A sliding barrel needs a guide on its fixed steel stem, a rest for its return spring and a stop at the end of its stroke, all in one piece. The datum is the floor of the barrel's 26 mm front bore. Behind the floor an 18 H7 hole, 5 mm long, opens into coolant at up to 19.3 bar, and a fixed collar strikes that hole's rear rim, which this piece must not touch. In front, a spring of 24.5 mm outer diameter and 2 mm wire presses with 54 to 92 N. The ground stem is 13.95 mm. Its 20 mm shoulder stands 39.5 mm ahead of the floor at rest, and must halt the barrel after 23.1 mm with 5.2 kN behind it. For this the piece's length from the floor to its stop face must be held to 0.02 mm. 1,200 are needed yearly.

Sliding on a steel stem in coolant suggests phosphor bronze, turned with bore and neck in one holding so that they run true.

The stop sets the length: 39.5 − 23.1 = 16.4 mm ahead of the floor. The end face and the flange's rear face are cut in one holding, to hold this to 0.02 mm. The end face has about 128 mm², so 5.2 kN presses with 40 MPa. A 20 mm outside centres the spring, which rests on a flange of 25.5 × 1 mm.

The neck is 18.05 mm for a press fit in the 18 mm hole. It is 4.7 mm long and ends 0.3 mm inside, clear of the collar. Coolant pushes it forward with π/4 × (18² − 14²) × 1.93 = 194 N. The spring helps to hold it, but the press fit must do most of the work.

The 14 mm bore guides over 21.1 mm. Pressing closes it slightly, so it is reamed again in place.

The part in FreeCAD (millimetres):

```python
"""Spring seat. The flange's rear face lies on the barrel's floor at z = 0, and z runs forward to the stop face."""

import FreeCAD as App
import Part
from FreeCAD import Vector
from math import radians, tan

STROKE = 23.1  # the barrel's way forward, from rest to the stop
LEAD_IN = 0.5  # length of the taper that leads the neck into its hole
LEAD_ANGLE = 20  # of that taper, to the axis
EDGE_BREAK = 0.3
BOSS_Z = 62.5  # from the barrel's front end back to the 18 mm hole's rear rim
HUB_BORE_L = 57.5  # from the barrel's front end back to the floor
SEAT_BORE = 18
HUB_PROUD = 3.5  # the stem's front end stands this far ahead of the barrel's, at rest
SPIGOT_D = 20
SPIGOT_Z = 21.5  # from the stem's front end back to its 20 mm shoulder
STEM_BORE = 14
SEAT_FLANGE_D = 25.5
SEAT_FLANGE_L = 1
SEAT_PRESS = 0.05  # js7 in H7; its bore is reamed again once it is in
SEAT_SUNK = 0.3  # the neck ends this far inside its hole, clear of the fixed collar
FLARE = 2 * tan(radians(LEAD_ANGLE))  # of a lead-in's diameter, per mm
SEAT_X = HUB_PROUD + HUB_BORE_L
SEAT_L = SEAT_X - SPIGOT_Z - STROKE  # its end meets the stem's shoulder at full stroke
SEAT_NECK_D, SEAT_NECK_L = SEAT_BORE + SEAT_PRESS, BOSS_Z - HUB_BORE_L - SEAT_SUNK

# neck, flange and spigot, as (radius, z), with the broken edges drawn in
profile = [
    (STEM_BORE / 2, -SEAT_NECK_L),
    ((SEAT_NECK_D - LEAD_IN * FLARE) / 2, -SEAT_NECK_L),
    (SEAT_NECK_D / 2, LEAD_IN - SEAT_NECK_L),
    (SEAT_NECK_D / 2, 0),
    (SEAT_FLANGE_D / 2 - EDGE_BREAK, 0),
    (SEAT_FLANGE_D / 2, EDGE_BREAK),
    (SEAT_FLANGE_D / 2, SEAT_FLANGE_L),
    (SPIGOT_D / 2, SEAT_FLANGE_L),
    (SPIGOT_D / 2, SEAT_L - EDGE_BREAK),
    (SPIGOT_D / 2 - EDGE_BREAK, SEAT_L),
    (STEM_BORE / 2 + EDGE_BREAK, SEAT_L),
    (STEM_BORE / 2, SEAT_L - EDGE_BREAK),
]
points = [Vector(r, 0, z) for r, z in profile]
seat = Part.Face(Part.makePolygon(points + points[:1])).revolve(Vector(0, 0, 0), Vector(0, 0, 1), 360)

result = seat
Part.show(result)
```
